Each end of our magnet rotor needs a closing ring: two a motor, 200,000 a year. It keeps the magnets from creeping along the shaft, supports the edge of the fibre band wound over them, and gives the balancing machine metal to drill away.

The ring is pressed on a shaft seat 22.04 mm across. One of the two goes against a shaft shoulder with a 0.4 mm root radius. Its other face touches the steel core and the ends of the magnets, which reach out to 20.17 mm from the axis. The band's inside is 40.4 mm across, with 0.03 mm of resin under it. Up to 3.5 mm of the seat is free for each ring. The rotor turns at 3000 rpm rated and 5000 rpm at most, and gets to about 100 °C.

A steel ring against the magnets' ends would short part of their field, so I use brass C260. It is also heavy, so a shallow drilled hole corrects more unbalance than in aluminium.

The ring is flat, which suits a compound die. The bore is then reamed to 22 mm, for a 0.04 mm press on the seat. The outside is 40.34 mm, level with the magnets, so the band runs over both without a step.

I make it 3 mm thick, inside the 3.5 mm available: a 4 mm drill with the usual 118° point, going 2 mm deep at its tip, takes out about 0.13 g and leaves a 1 mm floor. A 0.5 mm chamfer on one side of the bore clears the shoulder's 0.4 mm radius, and leads the other ring onto the shaft.

CAD program (build123d, mm):

```python
"""Balance ring."""

from build123d import *

LEAD_IN = 0.5
CORE_SEAT_D = 22
ROTOR_D, SLEEVE_T = 41, 0.3
GLUE = 0.03
BALANCE_T = 3
BASE = (Align.CENTER, Align.CENTER, Align.MIN)
BALANCE_D = ROTOR_D - 2 * (SLEEVE_T + GLUE)

# the holes drilled at balancing differ from rotor to rotor, and are left out
with BuildPart() as ring:
    Cylinder(BALANCE_D / 2, BALANCE_T, align=BASE)
    Hole(CORE_SEAT_D / 2)
    chamfer(ring.faces().sort_by(Axis.Z)[0].inner_wires()[0].edges(), LEAD_IN)

result = ring.part
```
